The hood on our calf stall needs two finger-operated catches, 1,000 a year, that hold it shut even when the whole stall is tipped forward. Count on 50 N at each.

Measure from the catch's pivot axis, which runs level across the stall's front. The pivot is a groove 4.2 mm wide and 4 mm deep in a plastic block 36 mm wide; the block is screwed on over the catch and presses on it. The hood's lip has its top 27.5 mm above the axis and its edge 7 mm in front of it. The hood's wall rises from the lip 1 mm in front of the axis. The catch turns 155 degrees forward and down to open, and should stay where it is left. It should be easy to see against a grey hood, and survive wash water.

A closed loop of wire does everything here: its lower run is the pivot and its upper run the hook. I bend 4 mm 304 rod; with 60 µm of black powder coat it measures 4.1 mm, so it enters the 4.2 mm groove but stands proud of the 4 mm depth. The block therefore pinches it, and friction holds it open or shut.

The sides stand 46 mm apart and clear the block. They lean forward by 14 mm on the way up, to pass in front of the lip. The top run then dips back in a shallow V, and its middle lies on the lip close to the wall, with about 1 mm of play above.

The pull acts 3 mm in front of the axis, so load turns the catch towards the hood and not away. Bending is 50 x 46 / 4 = 575 N mm over 6.3 mm³, or 92 MPa. The wire's ends meet inside the block, 4 mm apart.

The part in CadQuery (millimetres):

```python
"""Hood catch."""

import cadquery as cq

CATCH_WIRE = 4
CATCH_R = 5

CATCH_PATH = [(-2, 0, 0), (-23, 0, 0), (-23, -14, 30.5), (0, -2.5, 30.5), (23, -14, 30.5), (23, 0, 0), (2, 0, 0)]

path = cq.Wire.makePolygon([cq.Vector(*p) for p in CATCH_PATH]).fillet(CATCH_R)

result = cq.Workplane("YZ", origin=CATCH_PATH[0]).circle(CATCH_WIRE / 2).sweep(path)
```
